An omnidirectional wheel of 203 mm rolling radius carries its slanted rollers in halves, one on each side of a supporting tab. The tab stands on a flat of the steel hub, 89 mm from the wheel's axis, and holds the roller axle 148 mm from that axis, at 45° to it. The flat is 70 mm wide along the wheel's axis and about 91 mm the other way.

The axle's seat is 40.05 mm in diameter. Beside it is a 44 mm collar, 3.4 mm thick, which must not stand proud. A thrust washer of 66 mm runs on each face of the tab, and the half rollers begin 17.6 mm from its middle. One wheel carries up to 11.5 kN, which can land 132 mm along the axle, on either side in turn. We need 96 a year.

Bending sets this part: the load lands far out along the axle, first on one side and then on the other. The tab is therefore 31.75 mm S355 plate, as thick as the space between the half rollers allows with their washers.

Its foot is 66 mm wide. At 45° this foot spans (66 + 31.75) × 0.707 = 69 mm, just inside the hub's 70 mm flat. Bending there is about 11,500 × 132 / (66 × 31.75² / 6) = 137 MPa. Because it reverses, the foot is bevelled 14 mm from both sides for a weld right through, with its toes ground.

The head has a 42 mm radius, which backs the washers out to their rims and stays 13 mm inside the rolling circle. A recess 50 mm wide and 4 mm deep sinks the collar. The 40 mm bore grips the axle by 0.05 mm, and is made on the welded hub so that weld shrinkage can't tilt it.

The part in CadQuery (millimetres):

```python
"""Roller tab."""

import cadquery as cq

T32 = 31.75
WHEEL_R = 203
ROLLER_R = 55
TAB_FOOT, TAB_R, TAB_T, TAB_BEVEL = 66, 42, T32, 14
BIG_NEEDLE = (40, 47, 20)
AXLE_COLLAR = (44, 4)
COLLAR_RECESS = 50
HUB_FLAT = 89
LEAD_IN = 0.8


def top(z):
    return cq.Workplane("XY", origin=(0, 0, z))


def register(body, on, d):
    """A bore that locates a pilot, with its lead-in."""
    return body.copyWorkplane(on).cskHole(d, d + 2 * LEAD_IN, 90)


def make_roller_tab():
    """Its foot is bevelled from both sides and welded right through; the weld's toes are ground.
    The origin is on the axle's centreline, in the face without the recess; y points away from the wheel's axis, z along the axle."""
    foot = WHEEL_R - ROLLER_R - HUB_FLAT
    neck = cq.selectors.BoxSelector(
        (-TAB_FOOT / 2 - 1, 1 - foot, 0), (TAB_FOOT / 2 + 1, -1, TAB_T)
    )
    tab = (
        cq.Workplane("XY")
        .circle(TAB_R)
        .extrude(TAB_T)
        .union(
            cq.Workplane("XY")
            .center(0, -foot / 2)
            .rect(TAB_FOOT, foot)
            .extrude(TAB_T)
        )
        .edges("|Z")
        .edges(neck)
        .fillet(20)
        .faces("<Y")
        .edges("|X")
        .chamfer(TAB_BEVEL)
    )
    tab = tab.copyWorkplane(top(TAB_T)).hole(COLLAR_RECESS, AXLE_COLLAR[1])
    return register(tab, top(TAB_T - AXLE_COLLAR[1]), BIG_NEEDLE[0])


result = make_roller_tab()
```
